A robot's arm module stands on edge and must be carried by a slider that runs below and across it. Take x along the slider's travel and y along the arm, from the slider's middle, and z from its top. The slider has two pads, 94 mm long, with M5 threads at (±32, ±51.5) and 5 mm pin holes at (0, ±51.5). The arm's mounting face is the plane x = -4; the arm lies on the -x side, from z 6 to 122. Its M6 threads are at y -54, -26, 2 and 30, at z 17 and 111, with 5 mm pin holes at (y -40, z 111) and (y 16, z 17). A cable chain's shelf bolts to the +y end with two M5 at x 4, z 37 and 57. The arm's weight, tool and a person leaning on it give 270 N m about x. Everything rides on the slider, so mass counts. 300 a year.

An upright on a foot has one section all along y, so it is extruded in 6061-T6, sawn to 128 mm and milled on the two mounting faces, which have to be square.

The foot's toe runs under the arm, where only 6 mm is free. It is 5.5 mm thick with countersunk screws, since no head would fit above it. On the open side the heel can be 11 mm.

The roll lifts one pad with 270 / 0.103 = 2.6 kN. If the toe screw takes half, 28 mm from the upright, about 40 mm of toe works at 180 MPa, against 275 MPa yield. The stiffer heel will take more than its half.

The upright is 16 mm thick: 6 mm sinks the M6 heads and 10 mm is clamped. The lower counterbores cut through the 3 mm fillet at the heel, so their heads seat flat. Pins are pressed into both faces.

CAD program (FreeCAD, mm):

```python
"""Arm bracket."""

import math

import FreeCAD as App
import Part
from FreeCAD import Vector

PITCH = {3: 0.5, 4: 0.7, 5: 0.8, 6: 1, 12: 1, 16: 1.5, 25: 1.5}
CLEARANCE = {3: 3.4, 4: 4.5, 5: 5.5, 6: 6.6}
COUNTERBORE = {3: 6, 4: 8, 5: 10, 6: 11}
SUNK_HEAD = {3: (6.72, 2), 5: (11.2, 3), 6: (13.44, 4)}  # ISO 10642: head, key
DOWEL_PRESS = 0.015  # the hole that keeps an m6 dowel is reamed this much under size (P7); its mate is H7
RECESS_OVER, RECESS_DEEP = 2.5, 1.7  # one pin in each face is a diamond pin; its collar lies in a recess, so much wider than the pin, where the mating piece shuts it in
PAD_L = 94
TOOL_X, TOOL_Y = 32, 51.5  # the slider's four M5 and two dowel holes 5 H7

Y_LENGTH, Y_WIDTH = 800, 116
Y_MOUNT_Y = 47
Y_MOUNTS = [(x, y) for y in (-Y_MOUNT_Y, Y_MOUNT_Y) for x in range(682, 767, 28)]
Y_DOWELS = [(696, -Y_MOUNT_Y), (752, Y_MOUNT_Y)]
BRACKET_L, BRACKET_FACE, UPRIGHT_T, BRACKET_H, BRACKET_R = 128, -4, 16, 122, 10
TOE_T, HEEL_T, BRACKET_FILLET, BRACKET_SINK = 5.5, 11, 3, 6
ARM_Z = BRACKET_H - Y_WIDTH / 2
BRACKET_BOLTS = [(x - Y_LENGTH + BRACKET_L / 2, ARM_Z - y) for x, y in Y_MOUNTS]
BRACKET_DOWELS = [(x - Y_LENGTH + BRACKET_L / 2, ARM_Z - y) for x, y in Y_DOWELS]
BRACKET_TAPS = [(BRACKET_FACE + UPRIGHT_T / 2, z) for z in (37, 57)]  # in the end toward the chain


def pair(x, y):
    return [(x, -y), (x, y)]


def on_z(z, spots, way=1):
    """Places (x, y) on a face at z that looks up, or down."""
    return [(Vector(x, y, z), Vector(0, 0, way)) for x, y in spots]


def on_x(x, spots, way=1):
    """Places (y, z) on a face at x that looks along x, or against it."""
    return [(Vector(x, y, z), Vector(way, 0, 0)) for y, z in spots]


def on_y(y, spots, way=1):
    """Places (x, z) on a face at y that looks along y, or against it."""
    return [(Vector(x, y, z), Vector(0, way, 0)) for x, z in spots]


THREAD = {"chain bracket": 10.5}
DOWEL_DEEP = 8


def hole(shape, places, d, depth):
    for point, normal in places:
        shape = shape.cut(Part.makeCylinder(d / 2, depth, point, normal * -1))
    return shape


def tapped(shape, places, d, depth):
    shape = hole(shape, places, d, depth)
    return hole(shape, places, d - PITCH[d], depth + 2 * PITCH[d])


def counterbored(shape, places, d, depth, sink):
    shape = hole(shape, places, CLEARANCE[d], depth)
    return hole(shape, places, COUNTERBORE[d], sink)


def flared(shape, places, d, by):
    for point, normal in places:
        shape = shape.cut(Part.makeCone(d / 2 + by, d / 2, by, point, normal * -1))
    return shape


def countersunk(shape, places, d, depth):
    shape = hole(shape, places, CLEARANCE[d], depth)
    return flared(shape, places, CLEARANCE[d], (SUNK_HEAD[d][0] - CLEARANCE[d]) / 2)


def bracket_section(stock=0):
    """The extruded section, (x, z); stock is left on the two mounting faces."""
    face, back, end = BRACKET_FACE - stock, BRACKET_FACE + UPRIGHT_T, PAD_L / 2
    y = -BRACKET_L / 2
    outline = [(back, HEEL_T + BRACKET_FILLET), (back, BRACKET_H), (face, BRACKET_H), (face, TOE_T), (-end, TOE_T),
               (-end, -stock), (end, -stock), (end, HEEL_T), (back + BRACKET_FILLET, HEEL_T)]
    points = [Vector(x, y, z) for x, z in outline]
    mid = BRACKET_FILLET * (1 - math.sqrt(0.5))
    arc = Part.Arc(points[-1], Vector(back + mid, y, HEEL_T + mid), points[0]).toShape()
    return Part.Face(Part.Wire(Part.makePolygon(points).Edges + [arc]))


back = BRACKET_FACE + UPRIGHT_T
bracket = bracket_section().extrude(Vector(0, BRACKET_L, 0))
corner = Vector(BRACKET_FACE + UPRIGHT_T / 2, -BRACKET_L / 2, BRACKET_H)
bracket = bracket.makeFillet(BRACKET_R, [e for e in bracket.Edges if (e.CenterOfMass - corner).Length < 0.01])
bracket = counterbored(bracket, on_x(back + BRACKET_FILLET, BRACKET_BOLTS), 6, UPRIGHT_T + BRACKET_FILLET, BRACKET_SINK + BRACKET_FILLET)
bracket = hole(bracket, on_x(back, BRACKET_DOWELS), 5 - DOWEL_PRESS, UPRIGHT_T)
bracket = tapped(bracket, on_y(BRACKET_L / 2, BRACKET_TAPS), 5, THREAD["chain bracket"])
bracket = countersunk(bracket, on_z(TOE_T, pair(-TOOL_X, TOOL_Y)), 5, TOE_T)
bracket = countersunk(bracket, on_z(HEEL_T, pair(TOOL_X, TOOL_Y)), 5, HEEL_T)
bracket = hole(bracket, on_z(0, pair(0, TOOL_Y), -1), 5 - DOWEL_PRESS, DOWEL_DEEP + 1)
bracket = hole(bracket, on_z(0, [(0, TOOL_Y)], -1) + on_x(BRACKET_FACE, BRACKET_DOWELS[1:], -1), 5 + RECESS_OVER, RECESS_DEEP)

result = bracket
Part.show(result)
```
